In each pole of a 24 kV vacuum circuit breaker, an insulating rod carries the motion of the earthed mechanism up to the live contact. Design the rod's insulating body. Heights count from its lower end.
- Lower end: a brass socket with a knurled, grooved 26 mm shank from 0 to 36 mm, and a hexagon 30 mm across flats below it.
- Upper end: a brass stud with a knurled, grooved 22 mm shank from 176 to 206 mm, and a 35 mm collar on top.
- Air path between the two metal ends: at least 220 mm.
- Load: 2,000 N of push, and 20 N m once, at assembly.
- Motion: 12 mm along its axis, 10,000 operations.
- Room: a cavity that narrows upward from 105 to 98 mm. An assembly tube must still slide in round the rod.
- Air: damp but free of rain, -40 to +40 °C.
- Quantity: 1,800 a year.

Air is the tight requirement. A plain 40 mm rod of this length gives about 211 mm from collar to hexagon, and 220 mm is asked. Seven sheds, four of 76 mm and three of 62 mm, stretch the path to about 223 mm (6.5 + 31.8 + 147 + 38.1). The outermost two do that; those between add surface length against damp. At 76 mm they leave 12 mm to the cavity wall for the assembly tube.

The body is epoxy, pressure-gelled round both brass ends, so no joint crosses the insulation. At 1,800 a year a mould pays. The sheds taper by 12 degrees above and 2 degrees below, so mould halves that part along the axis come off.

The core is 40 mm thick, which leaves 7 mm round the socket. If that ring took the whole push, it would see 2,000 / 726 = 2.8 MPa. Between the metal ends lie 140 mm of solid resin.

The part in CadQuery (millimetres):

```python
"""Drive rod. Its lower end, from which the brief counts heights, lies at z = 318."""

from math import radians, tan
import cadquery as cq

SHED_TIP, SHED_SLOPE = 3, 12
INSERT_GROOVE = (0.4, 0.6)  # shares of a cast-in shank's length
ROD_D = 40
ROD_HEAD_D = 48
ROD_Z = (318, 524)
SOCKET_SHANK = (26, 36)
STUD_SHANK = (22, 30)
ROD_SHEDS = [(350 + 24 * k, 62 if k % 2 else 76) for k in range(7)]


def shed(z, d, below, above, tip=SHED_TIP, slope=SHED_SLOPE):
    """The corners of one shed, going up, between the core diameters below and above it."""
    r = d / 2
    return [
        (below / 2, z - tip / 2 - (r - below / 2) * tan(radians(2))),
        (r, z - tip / 2),
        (r, z + tip / 2),
        (above / 2, z + tip / 2 + (r - above / 2) * tan(radians(slope))),
    ]


def shank(d, length, start, blind_end):
    """A cast-in shank: its groove and its knurl key it in the resin."""
    low, high = (share * length for share in INSERT_GROOVE)
    groove = (
        cq.Workplane("XY", origin=(0, 0, start + low))
        .circle(d)
        .circle((d - 3) / 2)
        .extrude(high - low)
    )
    return (
        cq.Workplane("XY", origin=(0, 0, start))
        .circle(d / 2)
        .extrude(length)
        .faces(blind_end)
        .edges()
        .chamfer(1)
        .cut(groove)
    )


def is_nose(edge):
    return edge.geomType() == "CIRCLE" and edge.radius() > 30


def is_root(edge):
    return (
        edge.geomType() == "CIRCLE"
        and ROD_D / 2 - 1 < edge.radius() < ROD_HEAD_D / 2 + 1
        and ROD_Z[0] + 1 < edge.Center().z < ROD_Z[1] - 1
    )


sheds = [c for z, d in ROD_SHEDS[:-1] for c in shed(z, d, ROD_D, ROD_D)]
sheds += shed(*ROD_SHEDS[-1], ROD_D, ROD_HEAD_D)

rod = (
    cq.Workplane("XZ")
    .polyline(
        [
            (0, ROD_Z[0]),
            (ROD_D / 2, ROD_Z[0]),
            *sheds,
            (ROD_HEAD_D / 2, ROD_Z[1]),
            (0, ROD_Z[1]),
        ]
    )
    .close()
    .revolve(360, (0, 0, 0), (0, 1, 0))
)
rod = rod.edges().filter(is_nose).fillet(0.45 * SHED_TIP)
rod = rod.edges().filter(is_root).fillet(3)

# socket at the foot, stud at the head
rod = rod.cut(shank(*SOCKET_SHANK, ROD_Z[0], ">Z"))
rod = rod.cut(shank(*STUD_SHANK, ROD_Z[1] - STUD_SHANK[1], "<Z"))

result = rod
```
